A robot's base has a side opening of about 220 by 104 mm, which this piece closes against dust and splashes while carrying, on its inner side, an 80 mm square circuit board with a lithium cell. From the opening's centre, the base has M6 threads at (±120, ±44) and (0, ±61) mm; the board's M3 standoffs stand on a 70 mm square centred at (58, 0); and the cell must come out from outside through a clear space of at least 55 by 32 mm centred at (58, 11), which a small lid with M4 screws at (21, 11) and (95, 11) closes. Loads are only the board's weight and the arm's shaking, and 150 are needed a year.

A flat plate does all of this, so it is laser-cut from 4 mm S235 and painted; no bend or tool is needed.

At 262 by 140 mm it laps the opening by 21 mm at the ends and 18 mm above and below. That leaves a continuous land for sealant with the six screws in it.

The window is 62 by 38 mm with 6 mm corners, a little over what the cell needs, so fingers can get at it. The lid's two M4 threads sit 6 mm outside its ends.

The 4 mm thickness comes from the threads: it gives M4 a full diameter of engagement and M3 more than that. Both are tapped straight through, so no nuts or welded studs are needed. The standoffs and the lid's screws go in with threadlocker, which also closes these threads to splashes. With board and standoffs on the plate, the whole unit is built on the bench and goes on with six screws.

The part in build123d (millimetres):

```python
"""Battery plate."""

import math
from dataclasses import dataclass
from build123d import *

STOCK = 4  # machining allowance on cast faces
LEAD = 1  # lead-in chamfers
THREADS = {3: (0.5, 3.4, 5.5, 6.5, 2.5), 4: (0.7, 4.5, 7, 8, 3), 6: (1, 6.6, 10, 11, 5), 8: (1.25, 9, 13, 15, 6), 10: (1.5, 11, 16, 18, 8),
           12: (1.75, 13.5, 18, 20, 10), 16: (2, 17.5, 24, 26, 14), 20: (2.5, 22, 30, 34, 17)}
TAP_DRILLS = {3: 2.5, 4: 3.3, 6: 5, 8: 6.8, 10: 8.5, 12: 10.2, 16: 14, 20: 17.5}
SCREW_LENGTHS = (6, 8, 10, 12, 16, 20, 25, 30, 35, 40, 45, 50, 55, 60, 65, 70, 80, 90, 100, 110, 120, 130, 140, 150, 160)
HARD_DOWEL, HARD_DOWEL_FIT = (20, 45), (0.01, -0.03)  # ISO 8734 dowel: diameter and length, then what its m6 and its P7 hole add to the diameter; this plate has none
FLIP = Rot(180, 0, 0)


def top(z, x=0, y=0):
    return Pos(x, y, z)


def oblong(u0, v0, u1, v1, radius):
    return [(u0, v0, radius), (u1, v0, radius), (u1, v1, radius), (u0, v1, radius)]


CENTRE = ((0, 0),)


@dataclass
class Seat:
    """A round milled face or bore, depth below the face at. spigot: (diameter, height) left standing in its middle;
    ground: the bore is finished to H6, or the spigot to g6; keep: the diameter inside which a ring-shaped face stays as cast."""
    name: str
    at: Location
    d: float
    depth: float = 0
    lead: float = 0
    over: float = 10
    spigot: tuple = None
    points: tuple = CENTRE
    ground: bool = False
    keep: float = 0

    def solids(self):
        r = self.d / 2
        if self.spigot:
            s, h = self.spigot[0] / 2, self.spigot[1]
            profile = [(s, 0), (r, 0), (r, h + self.over), (s - LEAD, h + self.over), (s - LEAD, h), (s, h - LEAD)]
        elif self.lead:
            profile = [(0, -self.depth), (r, -self.depth), (r, -self.lead), (r + self.lead, 0), (r + self.lead, 0.5), (0, 0.5)]
        else:
            profile = [(self.keep / 2, -self.depth), (r, -self.depth), (r, self.over), (self.keep / 2, self.over)]
        return [spun(profile, self.at * Pos(*p)) for p in self.points]


@dataclass
class Holes:
    """Drilled holes; tap: (diameter, pitch, depth); ream: finished to d; sink: diameter of a 90 degree countersink."""
    name: str
    at: Location
    points: tuple
    d: float
    depth: float
    tap: tuple = None
    ream: bool = False
    sink: float = 0

    @property
    def drill(self):
        return round(self.d, 1) - self.ream * (0.2 if self.d <= 13 else 0.5)

    def solids(self):
        r, tip = self.d / 2, self.drill / 2
        wall = [(r, 3)]
        if self.tap:
            wall = [(self.tap[0] / 2, 3), (self.tap[0] / 2, -self.tap[2]), (r, -self.tap[2])]
        if self.sink:
            wall = [(self.sink / 2, 0.2), (self.sink / 2, 0), (r, r - self.sink / 2)]
        floor = [(r, -self.depth)] if self.ream else []
        hole = spun([(0, wall[0][1]), *wall, *floor, (tip, -self.depth), (0, -self.depth - 0.6 * tip)])
        return [self.at * Pos(*p) * hole for p in self.points]

    def threads(self):
        ends = [[list((self.at * Pos(*p, z)).position) for z in (0, -self.tap[2])] for p in self.points] if self.tap else []
        return [{"male": False, "d": self.tap[0], "pitch": self.tap[1], "from": a, "to": b} for a, b in ends]


def tapped(name, at, points, size, depth):
    pitch = THREADS[size][0]
    return Holes(name, at, points, TAP_DRILLS[size], math.ceil(depth + 2.5 * pitch), (size, pitch, depth))


@dataclass
class Bolting:
    """Screws that clamp a piece of that thickness onto a face; pins: where its dowels stand; deeper: for threads that run through; engaged: least length in the thread, in diameters."""
    size: int
    points: tuple
    thick: float
    sunk: float = 0
    kind: str = "ISO4762"
    dowel: int = 0
    pins: tuple = ()
    deeper: float = 0
    engaged: float = 1.4

    @property
    def grip(self):
        return self.thick - self.sunk

    @property
    def length(self):
        return next(v for v in SCREW_LENGTHS if v >= self.grip + self.engaged * self.size)

    @property
    def depth(self):
        return math.ceil(self.length - self.grip + 2 * THREADS[self.size][0] + self.deeper)

    def dowel_holes(self, at):
        tight = HARD_DOWEL_FIT[1] if self.dowel == HARD_DOWEL[0] else 0
        return [Holes("dowel holes", at, self.pins, self.dowel + tight, self.dowel + 5, ream=True, sink=self.dowel + 1)] if self.dowel else []

    def threaded(self, at):
        return [tapped(f"M{self.size} threads", at, self.points, self.size, self.depth), *self.dowel_holes(at)]

    def clear(self, at, spot=False):
        _, hole, _, bore, _ = THREADS[self.size]
        heads = [Seat(f"M{self.size} head seats", at * Pos(0, 0, self.thick), bore, self.sunk, over=20 if spot else 1, points=self.points)] if spot or self.sunk else []
        sink = 2.24 * self.size * (self.kind == "ISO10642")
        reamed = self.thick + STOCK if len(self.pins) > 1 else self.dowel + 5  # the holes of a pair run through, to be reamed with the piece below
        return [*heads, Holes(f"M{self.size} clearance", at * Pos(0, 0, self.grip), self.points, hole, self.grip + 0.5, sink=sink),
                *[Holes("dowel hole", at * Pos(*p) * FLIP, CENTRE, self.dowel, reamed, ream=True, sink=self.dowel + 1) for p in self.pins]]


BOX_PLATE = oblong(-131, -70, 131, 70, 6)
CONNECTOR_BOLTS = Bolting(6, ((-120, -44), (-120, 44), (120, -44), (120, 44), (0, 61), (0, -61)), 4, kind="ISO7380")
BOARD_AT = 58
BOARD_HOLES = ((-35, -35), (35, -35), (35, 35), (-35, 35))
CELL_WINDOW_AT = (BOARD_AT, 11)
CELL_WINDOW = (62, 38, 6)
CELL_COVER_FACE, CELL_COVER_BOLTS = top(CONNECTOR_BOLTS.thick, *CELL_WINDOW_AT), Bolting(4, ((-37, 0), (37, 0)), 3, engaged=1)


def outline(corners, inset=0.0, radius=0):
    """A face bounded by straight lines and tangent arcs, drawn in by inset."""
    nodes = [(Vector(c[0], c[1]), c[2] if len(c) > 2 else radius, len(c) > 3) for c in corners]
    pairs = list(zip(nodes, nodes[1:] + nodes[:1]))
    hand = -1 if sum(a[0].cross(b[0]).Z for a, b in pairs) < -1e-6 else 1
    normals = []
    for (p, rp, round_p), (q, rq, round_q) in pairs:
        tilt = math.degrees(math.asin((rp * round_p - rq * round_q) / (q - p).length))
        normals.append((q - p).normalized().rotate(Axis.Z, hand * (tilt - 90)))
    arcs = []
    for k, (p, r, is_round) in enumerate(nodes):
        before, after = normals[k - 1], normals[k]
        bend = hand * math.degrees(math.atan2(before.cross(after).Z, before.dot(after)))
        bend = bend % 360 if is_round else bend
        middle, r = before.rotate(Axis.Z, hand * bend / 2), math.copysign(r, bend)
        if r == 0:
            arcs.append([p - middle * (inset / middle.dot(before))])
        else:
            centre = p if is_round else p - middle * (r / middle.dot(before))
            arcs.append([centre + n * (r - inset) for n in (before, middle, after)])
    edges = []
    for arc, following in zip(arcs, arcs[1:] + arcs[:1]):
        edges += [Edge.make_three_point_arc(*arc)] if len(arc) > 1 else []
        edges.append(Edge.make_line(arc[-1], following[0]))
    return Face(Wire(edges))


def spun(profile, at=Location()):
    """A profile (radius, height) turned about the z of a face."""
    return at * Solid.revolve(Plane.XZ * outline(profile), 360, Axis.Z)


def machined(blank, features):
    with BuildPart() as piece:
        add(blank)
        if features:
            add([solid for feature in features for solid in feature.solids()], mode=Mode.SUBTRACT, clean=False)
    return piece.part


def panel(width, height, radius, u=0, v=0):
    return outline(oblong(u - width / 2, v - height / 2, u + width / 2, v + height / 2, radius))


BATTERY_PLATE_CUTS = [*CELL_COVER_BOLTS.threaded(CELL_COVER_FACE), tapped("standoff threads", top(CONNECTOR_BOLTS.thick, BOARD_AT), BOARD_HOLES, 3, 6)]


def spot(at, x=0, y=0, z=0):
    return [round(v, 3) for v in (at * Pos(x, y, z)).position]


shape = outline(BOX_PLATE)
bolts = CONNECTOR_BOLTS
windows = [panel(*CELL_WINDOW, *CELL_WINDOW_AT)]
features = BATTERY_PLATE_CUTS

with BuildPart() as blank:
    with BuildSketch():
        add(shape)
        for window in windows:
            add(window, mode=Mode.SUBTRACT)
    extrude(amount=bolts.thick)

result = machined(blank.part, [*bolts.clear(top(0)), *features])
```
